Between a robot's elbow bend and its first wrist joint we need a straight link that also carries four thin wires. Its two neighbours have equal sockets of Ø56 that face each other.

With z = 0 at the root of the elbow bend's lip, the end stops are at −1.5 and 131.75, and the lips end at 6.5 and 123.75. Each lip has eight holes for M2.5 × 8 countersunk screws, from 22.5° in 45° steps, at z = 2.95 and 127.3. The screw tips reach a radius of 22.85. Notches for 2.5 mm pins are at 0°, at z = 4.7 and 125.55. Rubber bands of Ø64 seal on faces at z = 8.68 and 121.57.

A crash bends the link with up to 75 N m. Every gram here loads the shoulder. The arm gets splashed. Yearly need: 3,000.

Weight counts most here, so the middle is drawn in to Ø54 with a 3.5 mm wall. At 75 N m this section sees 75,000 / 6,590 mm³ = 11 MPa, far below what 6061-T6 bears.

The ends set the rest. Spigots of Ø55.96 slide into the sockets, and behind them Ø64 collars give the bands their faces. The bore is a plain 47 mm from end to end, which is quick to turn and leaves 4.48 mm under each spigot. That is 1.8 diameters of M2.5 thread. The tips of M2.5 × 8 screws would stand 0.65 mm inside the bore, and nothing in the link keeps the wires near the middle, so they would rub on the tips. The designers of the elbow bend and the wrist joint are therefore asked for M2.5 × 6 screws, which fit the same holes in their lips: the tips stop at a radius of 24.85, 1.35 mm short of the bore, and the screws still hold 3.13 mm of thread, or 1.25 diameters. The holes run through into the bore, so their edges there are deburred after tapping, to spare the wires.

The link is turned from thick tube and drilled in a jig, which holds both pin holes in one line. If they were not, the wrist would sit twisted on the arm. Anodising protects it from splashes.

The part in CadQuery (millimetres):

```python
"""Forearm tube."""

import cadquery as cq

FOREARM = 213.25
SLIP = 0.02
PIN_PRESS = 0.01
LEAD_IN = 0.4
FLAT_HEAD = {2: (3.8, 1.2), 2.5: (4.7, 1.5), 3: (5.5, 1.65)}  # ISO 14581: a 90 degree cone under a plain rim
BAND_T = 1
SEAL_ROOM = 3
RING_T = 0.8
SOCKET_SINK = 1.5
PIN_D = 2.5
PIN_BACK = 1.8
PIN_HOLE = PIN_D - 2 * PIN_PRESS

# The small size of joint module
r = 32  # barrel and port
port = 37  # origin to the root of the port's lip
band = 9.5
lip_wall = 3
seam_m = 2.5
seam_n = 8
lip = band - SEAL_ROOM
bore = r - BAND_T - lip_wall
band_room = band - RING_T - SLIP
seam_at = FLAT_HEAD[seam_m][0] / 2 + 0.6

FORE_R, FORE_BORE_R = 27, 23.5
ELBOW_RUN = 46
FORE_L = FOREARM - ELBOW_RUN - port

end = FORE_L
spigot_r = bore - SLIP
tube = (
    cq.Workplane("XZ")
    .polyline([
        (FORE_BORE_R, -SOCKET_SINK), (spigot_r, -SOCKET_SINK), (spigot_r, band_room), (r, band_room),
        (r, band + 0.5), (FORE_R, band + 5.5), (FORE_R, end - band - 8), (r, end - band - 1.5),
        (r, end - band_room), (spigot_r, end - band_room), (spigot_r, end + SOCKET_SINK), (FORE_BORE_R, end + SOCKET_SINK)])
    .close()
    .revolve(360, (0, 0, 0), (0, 1, 0))
    .faces("<Z or >Z").edges().chamfer(LEAD_IN)
)
for z, radius in [(band + 0.5, 2), (band + 5.5, 4), (end - band - 8, 5), (end - band - 1.5, 5)]:
    tube = tube.edges(cq.NearestToPointSelector((0, 0, z))).fillet(radius)


def spigot_holes(d, z):
    """A hole through the wall of each spigot, toward +x, at z from the root of its lip."""
    return (
        cq.Workplane("YZ", origin=(FORE_BORE_R - 1, 0, 0))
        .pushPoints([(0, z), (0, end - z)])
        .circle(d / 2)
        .extrude(spigot_r - FORE_BORE_R + 2)
    )


# For M2.5 x 6 screws, which end inside the wall; the holes are deburred in the bore, where the wires lie
screw_holes = spigot_holes(seam_m, seam_at)
for k in range(seam_n):
    tube = tube.cut(screw_holes.rotate((0, 0, 0), (0, 0, 1), (k + 0.5) * 360 / seam_n))
tube = tube.cut(spigot_holes(PIN_HOLE, lip - PIN_BACK))

result = tube
```
